In a robot arm's parallel linkage, this link joins a crank at the shoulder to a lever at the elbow, 1,050 mm apart. Each end turns on a 65 mm pin with two taper roller bearings of 65 x 100 x 23 mm and two seals of 80 x 100 x 7 mm, in a gap of 69 mm between a lug and the pin's cap; the pull reaches 73 kN at full reach, and 136 kN at the drive's peak torque. At full reach the shoulder's axis lies 293 mm up from the lower pin and 129 mm in front of the line between the pins, and the hub round that axis comes out to 126 mm towards the link, and to 132 mm at the lower edge of its flat, 107 mm further down; behind that line there is room. The end stop's buffer can give 3° beyond full reach. On the lug's side the back of the crank's disc, which reaches 225 mm from the shoulder's axis, lies 23 mm from the link's middle plane. The shop needs 400 a year and works in coolant mist.

A straight bar would foul the hub. With a depth of 98 mm its front would lie 129 - 49 = 80 mm from the shoulder's axis, where the hub reaches 126. So the rod bows back, by 80 mm at most, and at full reach clears the hub, by about 30 mm level with the shoulder's axis, and by about 15 mm at the lower edge of the hub's flat. When the stop's buffer gives its 3°, the line between the pins comes 16 mm nearer, and with a bow of 66 mm at 200 mm above the lower pin the rod would touch that edge. So the bow there is 72 mm, which leaves about 5 mm.

The bow turns the pull into bending: 73 kN × 80 mm = 5.8 kN·m. A solid section 40 mm thick and 98 mm deep sees about 95 MPa from that and 19 MPa in tension. At peak torque the sum is about 210 MPa, which ductile iron bears without yielding. A deeper bar would eat into the clearance, and a thicker one into the 3 mm between its flank and the crank's disc.

It is sand cast lying flat, without cores. The eyes are 132 mm across and 66 mm wide, with 2 mm to spare at the lug and 1 mm at the cap. Both eyes of a side are bored in one set-up, which keeps their axes parallel. A 4 mm shoulder parts the two bearings in each eye, and a port feeds grease between them.

The model, in CadQuery:

```python
"""Rod."""

import cadquery as cq

ARM_LENGTH = 1050
STOCK = 3  # on cast faces that are machined
LEAD_IN = 1  # chamfer of milled seats
EDGE = 0.5  # chamfer of turned edges and milled rims
SEAT = -0.02  # on a bore that grips a bearing's outer ring: N7
FIXTURE_HOLE = 8  # holds a piece on the machine's table
ROD_T, ROD_DEEP, ROD_BOW, ROD_KNEE = 40, 98, 80, 350
BEARING_D, BEARING_W = 100, 23
SEAL_W = 7
EYE_D = 132
EYE_W = 66
EYE_LAND = SEAL_W + 1  # from an eye's face to its bearing

ROD_SPINE = [(0, 0), (ROD_BOW - 8, ROD_KNEE - 150), (ROD_BOW, ROD_KNEE + 20), (0, ARM_LENGTH)]  # the second point keeps it off the hub's flat


def turned(half):
    """An outline of (x, radius) points, mirrored about x = 0 and revolved about X."""
    points = [(-x, r) for x, r in half] + [(x, r) for x, r in reversed(half) if x]
    return cq.Workplane("XY").polyline(points).close().revolve(360, (0, 0, 0), (1, 0, 0))


# the bowed rod
t, deep = ROD_T / 2, ROD_DEEP / 2
section = (
    cq.Sketch()
    .polygon([(0, -deep), (t, 1 - deep), (t, deep - 1), (0, deep), (-t, deep - 1), (-t, 1 - deep), (0, -deep)])
    .vertices("<X or >X")
    .fillet(8)
    .reset()
)
rod = (
    cq.Workplane("XY")
    .placeSketch(*[section.moved(cq.Location((0, y, z))) for y, z in ROD_SPINE])
    .loft(ruled=True)
)

# the eyes, with the draft of the casting and a chamfer on each rim
face = EYE_W / 2
draft = 1.5 / (face + STOCK)
rim = (EYE_D - 3) / 2 - EDGE
chamfer = (EYE_D / 2 - draft * face - rim) / (1 - draft)
eye = turned([(face, 0), (face, rim), (face - chamfer, rim + chamfer), (0, EYE_D / 2)])

# seats for two tapered rollers and two seals, each side of a shoulder
seat = (BEARING_D + SEAT) / 2
cored = (BEARING_D - 10) / 2
shoulder = face - EYE_LAND - BEARING_W
bore = turned([
    (face, 0),
    (face, seat + LEAD_IN),
    (face - LEAD_IN, seat),
    (shoulder, seat),
    (shoulder, cored + draft * shoulder),
    (0, cored),
])

for z in (0, ARM_LENGTH):
    rod = rod.union(eye.translate((0, 0, z))).cut(bore.translate((0, 0, z)))

# grease ports, each with a grease way to between the bearings
rod = (
    rod.copyWorkplane(cq.Workplane("ZX", origin=(0, EYE_D / 2, 0)))
    .pushPoints([(0, 0), (ARM_LENGTH, 0)])
    .cboreHole(5, 10, 9, depth=(EYE_D - BEARING_D) / 2 + 6)
)

# fixture holes
result = (
    rod.copyWorkplane(cq.Workplane("YZ", origin=(ROD_T / 2, 0, 0)))
    .pushPoints([(34, 110), ROD_SPINE[2], (13, ARM_LENGTH - 110)])
    .cskHole(FIXTURE_HOLE, FIXTURE_HOLE + 2 * EDGE, 90, depth=ROD_T + 2)
)
```
